The inlet of a pool vacuum's dirt tray needs a one-way closure that the pump's flow opens and that falls shut when the pump stops, so that leaves and sand stay in. Measured from a line of three collars, 5 mm across, 0.8 mm high and 44 mm apart, the 110 mm long inlet, centred on the middle collar, runs from 4.5 to 19.5 mm, with a flat rim 2.4 mm wide round it; a 10 mm wide steel bar, centred on the line, is screwed down onto the collars. About 25 L/min of chlorinated water passes upward, there is 32 mm of free height above the rim, and 60,000 are needed a year.

The closure has to bend at very little pressure and lie flat on its rim, so it is a plain strip of silicone sheet that hinges by bending and needs no pin for sand to jam. Silicone stands chlorine, and a flat outline is cheapest cut on a steel-rule die.

The sheet is 1 mm thick. Stiffness goes with the cube of thickness, so 2 mm would be eight times as hard to open. The bar stops on the 0.8 mm collars and squeezes the sheet by a fifth, which grips it without crushing it. Holes of 5.3 mm drop over the collars.

The strip measures 29 × 118 mm. It reaches 23 mm from the collar line, 3.5 mm past the inlet's far edge, and 4 mm past each end, so it seats on the rim all round. The other edge lies 6 mm behind the line, just beyond the bar. Corners are rounded to 3 mm.

CAD program (FreeCAD, mm):

```python
"""Dirt flap."""

import FreeCAD as App
import Part
from FreeCAD import Vector

FLAP_T = 1
FLAP_W = 29
FLAP_L = 118
FLAP_SCREW_PITCH, FLAP_EDGE = 44, 6
FLAP_COLLAR_D = 5

w = FLAP_W
l = FLAP_L
t = FLAP_T
edge = FLAP_EDGE
hole = FLAP_COLLAR_D + 0.3

strip = Part.makeBox(w, l, t, Vector(-edge, -l / 2, 0))
strip = strip.makeFillet(3, [e for e in strip.Edges if e.BoundBox.ZLength > t / 2])
for k in (-1, 0, 1):
    strip = strip.cut(Part.makeCylinder(hole / 2, t + 2, Vector(0, k * FLAP_SCREW_PITCH, -1)))

result = strip
Part.show(result)
```
